A motor controller inside a sealed plastic boat loses 10 W, and 20 W at peak, and this part must carry that to the water outside, keeping the controller's heat sink within 30 K of the water at 10 W. From the outer face of the hull's bottom on the part's axis, the bottom is 2.5 mm thick and rises outboard at 11 degrees; the bay's floor, 1.5 mm thick, has its top at 71.8 mm, and the room between is a watertight chamber that must stay so at both skins. The flat heat sink is 6 mm thick, must not touch the floor, and is held by two M4 screws 8 mm inboard of the axis and 7.5 mm to either side; salt water wets the lower end, nothing may stand out below the hull, and 600 are made a year.

Aluminium 6061 conducts well and can be hard-anodised against salt water. I turn the post from bar, then mill the foot to the bottom's 11 degrees.

The waist is 24 mm across and 51.3 mm long: 0.0513 / (167 x 0.000452) = 0.7 K/W. With the ends, the joint to the sink and the water film, I estimate 2.3 K/W, so 23 K at 10 W, still to be tested.

A 24 mm spigot fills the hole in the hull and lies flush with the bottom. Above it a 39 mm flange gives a bonding ring about 7 mm wide on the hull's inside. A second 39 mm collar is bonded under the floor.

The head is 32 mm across and stands 1 mm above the floor, so the sink bears on metal alone. That width goes down 13 mm, because the M4 threads reach 13 mm from the axis and would break out of the waist. They are blind, so they can't leak.

The part in build123d (millimetres):

```python
"""Heat post. Takes a motor controller's 10 W (20 at peak) to the water, at about 2.3 K/W from the sink. Its wet foot lies flush in the bottom,
which rises toward +x; the form of the inner skin holds it upright while its adhesive cures"""

import math
from build123d import *

WALL = 2.5
LINER_WALL = 1.5
FLOOR = 123
POST_FOOT_Z = 51.2
POST_DEADRISE = 11
POST_D, POST_HEAD, POST_COLLAR, POST_PROUD, POST_THREAD = 24, 32, 39, 1, 8  # the head stands proud of the floor, so that the sink bears on it alone
POST_SCREWS = [(-8, s * 7.5) for s in (-1, 1)]  # inboard of the axis, one to either side


def turned(points):
    """Revolves a profile of (radius, z) about Z, in the open BuildPart."""
    with BuildSketch(Plane.XZ) as profile:
        Polygon(*points, align=None)
    return revolve(profile.sketch, Axis.Z)


LOW = (Align.CENTER, Align.CENTER, Align.MIN)
HIGH = (Align.CENTER, Align.CENTER, Align.MAX)


def tapped(d, depth):
    """A blind thread at each of the open Locations, with the drill's hole and point beyond it."""
    core, beyond = TAP_DRILL[d] / 2, depth + DRILL_PAST
    Cylinder(d / 2, depth, align=HIGH, mode=Mode.SUBTRACT)
    Cylinder(core, beyond, align=HIGH, mode=Mode.SUBTRACT)
    with Locations((0, 0, -beyond)):
        Cone(0, core, core / math.tan(math.radians(59)), align=HIGH, mode=Mode.SUBTRACT)


TAP_DRILL, DRILL_PAST = {3: 2.5, 4: 3.3}, 2.5
POST_H, POST_FOOT = FLOOR + POST_PROUD - POST_FOOT_Z, Plane.XY.rotated((0, -POST_DEADRISE, 0))
POST_SEAT, POST_LEDGE = WALL + 0.1, FLOOR - LINER_WALL - POST_FOOT_Z  # its flange is bonded on the hull, its collar under the inner skin
POST_END, POST_WAIST, POST_NECK = -3, (8.5, POST_H - 13), POST_LEDGE - 2
POST_TOP = [(POST_HEAD / 2 - 0.5, POST_H), (POST_HEAD / 2, POST_H - 0.5), (POST_HEAD / 2, POST_LEDGE), (POST_COLLAR / 2, POST_LEDGE)]
POST_BLANK = [(0, POST_H), *POST_TOP, (POST_COLLAR / 2, POST_NECK), (POST_HEAD / 2, POST_NECK), (POST_HEAD / 2, POST_WAIST[1]), (POST_D / 2, POST_WAIST[1]),
              (POST_D / 2, POST_WAIST[0]), (POST_COLLAR / 2, POST_WAIST[0]), (POST_COLLAR / 2, POST_END), (0, POST_END)]

with BuildPart() as post:
    turned(POST_BLANK)
    split(bisect_by=POST_FOOT.offset(POST_SEAT))
    with Locations(POST_FOOT):
        Cylinder(POST_D / 2, POST_SEAT, align=LOW)
    with Locations(*((x, y, POST_H) for x, y in POST_SCREWS)):
        tapped(4, POST_THREAD)

result = post.part
```
